The input shaft of a strain wave robot joint turns at up to 5,000 r/min and bends a thin ball bearing into an oval. Distances run rearward from its front end.

- Thin bearing: 35.56 mm bore, 30.5 to 37.7 mm, bent 0.3 mm out on one axis and 0.3 mm in on the other. A washer of 36.4 mm bore and 0.5 mm thickness lies ahead of it. Both go on from the rear.
- Two support bearings, 30 × 42 × 7 mm, at 12.1 and 38.5 mm, pressed on from the ends.
- Seals for a 30 mm shaft run at 5.2 to 10.2 and 46.3 to 51.3 mm. The shaft ends at 51.5 mm.
- Front end: 30 h7, six M3 threads on 25.5 mm, 6 mm deep.
- A fixed cable tube, 18 mm across, passes through.
- The oval must run true to the bearings: it cannot float.
- Torque 0.6 N m, and 1.6 N m in a collision; axial pull up to 125 N. Quantity: 3,000 a year.

Since the oval cannot float, cam and shaft are one piece, turned from tempered 42CrMo4 tube. Cam and bore are finished in one holding, and the journals are then ground on an arbor in that bore.

The cam is an ellipse of 36.16 by 34.92 mm. Its short axis leaves 0.02 mm for the compound that bonds the bearing, and a 45° cone from 34.5 mm leads the bearing on. A 38 mm collar stops the washer and bearing.

The journals are 30.01 mm for a press fit. The seal tracks are 29.99 mm, so that the support bearings slide over them, and only these tracks are hardened. An undercut to 29.6 mm at each journal's shoulder gives the grinding wheel its run-out.

The 21 mm bore clears the cable tube by 1.5 mm a side. It can hardly be larger: the M3 threads keep 0.75 mm of steel toward the bore and toward the outside.

The part in build123d (millimetres):

```python
"""Hollow shaft. The input, in one piece with the oval cam, whose long axis is x.

z points to the rear, and z = 0 lies 5 mm behind the shaft's front end: the brief's distances are z + 5.
"""

import math
from build123d import *

EDGE, SMALL_EDGE, ROOT_R = 0.5, 0.3, 0.3  # chamfers, and the radius in a turned corner
M3 = 3
M3_CORE = 2.5
THREAD_DEPTH, CORE_DEPTH = 6.5, 8.5
SHAFT_D, BORE_D = 30, 21
TRACK_D = SHAFT_D - 0.01  # h7, so that the bearings slide over the seal tracks
SHAFT_FRONT_Z = -5
REAR_Z = 46.5
END_HOLES, END_CIRCLE_D, END_HOLE_ANGLE = 6, 25.5, 30
END_THREAD_DEPTH, END_CORE_DEPTH = 6, 7.5
SHOULDER_D, COLLAR_D, COLLAR_W = 33, 38, 1.5
UNDERCUT_D, UNDERCUT_W, UNDERCUT_RAMP, UNDERCUT_R = 29.6, 1.5, 0.75, 0.4  # the wheel's run-out at each journal's shoulder
FLEX_SEAT_D, WAVE = 35.56, 0.3  # the flexible bearing's bore, and how far the cam bends it out and in
BOND_GAP = 0.02
CAM_LONG_R, CAM_SHORT_R = FLEX_SEAT_D / 2 + WAVE, FLEX_SEAT_D / 2 - WAVE - BOND_GAP
CAM_LEAD_D = 34.5  # small end of the lead-in cone
WEB_W = 1
SEAL_W = 5
SEAL_SET = 0.2
BEARING_W = 7
JOURNAL_D = SHAFT_D + 0.01
WASHER_FITTED = 0.9
WASHER_Z = SEAL_SET + SEAL_W + WEB_W
FRONT_BEARING_Z = WASHER_Z + WASHER_FITTED
SHOULDER_Z = FRONT_BEARING_Z + BEARING_W
REAR_BEARING_Z = 33.5
REAR_SEAT_Z = REAR_BEARING_Z + BEARING_W
REAR_SEAL_Z = REAR_Z - SEAL_SET - SEAL_W
FLEX_W = 7.2
FLEX_Z = 25.5
GUARD_T = 0.5
GUARD_Z = FLEX_Z - GUARD_T
COLLAR_Z, CAM_END_Z = GUARD_Z - COLLAR_W, FLEX_Z + FLEX_W


def half_section(*corners):
    """The section to revolve, from (diameter, z) corners. A third number chamfers its corner; a negative one rounds it."""
    with BuildSketch(Plane.XZ) as section:
        with BuildLine():
            Polyline(*[(d / 2, z) for d, z, *_ in corners], close=True)
        make_face()
        for d, z, size in (corner for corner in corners if len(corner) == 3):
            vertex = section.vertices().sort_by_distance((d / 2, z, 0))[0]
            if size > 0:
                chamfer(vertex, size)
            else:
                fillet(vertex, -size)
    return section.sketch


def polar(r, angle):
    return r * math.cos(math.radians(angle)), r * math.sin(math.radians(angle))


def on_circle(diameter, count, first=0):
    """The (x, y) of evenly spaced holes."""
    return [polar(diameter / 2, first + 360 * k / count) for k in range(count)]


END_THREADS = on_circle(END_CIRCLE_D, END_HOLES, END_HOLE_ANGLE)


def on_face(places, z, way):
    """Hole places on the face at depth z, for holes that run to the rear (way 1) or to the front (-1)."""
    return Locations(*[Plane((x, y, z), z_dir=(0, 0, -way)) for x, y in places])


def tapped(places, z, way, thread_depth=THREAD_DEPTH, core_depth=CORE_DEPTH):
    """Cuts blind M3 holes in the part that is being built."""
    with on_face(places, z, way):
        Hole(M3 / 2, thread_depth)
        Hole(M3_CORE / 2, core_depth)


def undercut(shoulder_z, way, journal_d=JOURNAL_D):
    """The corners from a journal through its undercut to the shoulder, which lies behind it (way 1) or in front (-1)."""
    start_z = shoulder_z - way * UNDERCUT_W
    return [(journal_d, start_z), (UNDERCUT_D, start_z + way * UNDERCUT_RAMP), (UNDERCUT_D, shoulder_z, -UNDERCUT_R)]


with BuildPart() as shaft:
    revolve(half_section(
        (BORE_D, SHAFT_FRONT_Z, SMALL_EDGE), (TRACK_D, SHAFT_FRONT_Z, SMALL_EDGE), (TRACK_D, WASHER_Z), (JOURNAL_D, FRONT_BEARING_Z),
        *undercut(SHOULDER_Z, 1), (SHOULDER_D, SHOULDER_Z, SMALL_EDGE), (SHOULDER_D, COLLAR_Z, -2 * ROOT_R),
        (COLLAR_D, COLLAR_Z, SMALL_EDGE), (COLLAR_D, GUARD_Z), (SHOULDER_D, GUARD_Z), (SHOULDER_D, REAR_BEARING_Z),
        *undercut(REAR_BEARING_Z, -1)[::-1], (JOURNAL_D, REAR_SEAT_Z), (TRACK_D, REAR_SEAL_Z), (TRACK_D, REAR_Z, EDGE),
        (BORE_D, REAR_Z, SMALL_EDGE)), Axis.Z)
    with BuildSketch(Plane.XY.offset(GUARD_Z)):
        Ellipse(CAM_LONG_R, CAM_SHORT_R)
        Circle(BORE_D / 2, mode=Mode.SUBTRACT)
    extrude(amount=GUARD_T + FLEX_W)
    revolve(half_section(
        (CAM_LEAD_D, CAM_END_Z), (COLLAR_D, CAM_END_Z), (COLLAR_D, CAM_END_Z - (COLLAR_D - CAM_LEAD_D) / 2)), Axis.Z, mode=Mode.SUBTRACT)
    tapped(END_THREADS, SHAFT_FRONT_Z, 1, END_THREAD_DEPTH, END_CORE_DEPTH)

result = shaft.part
```
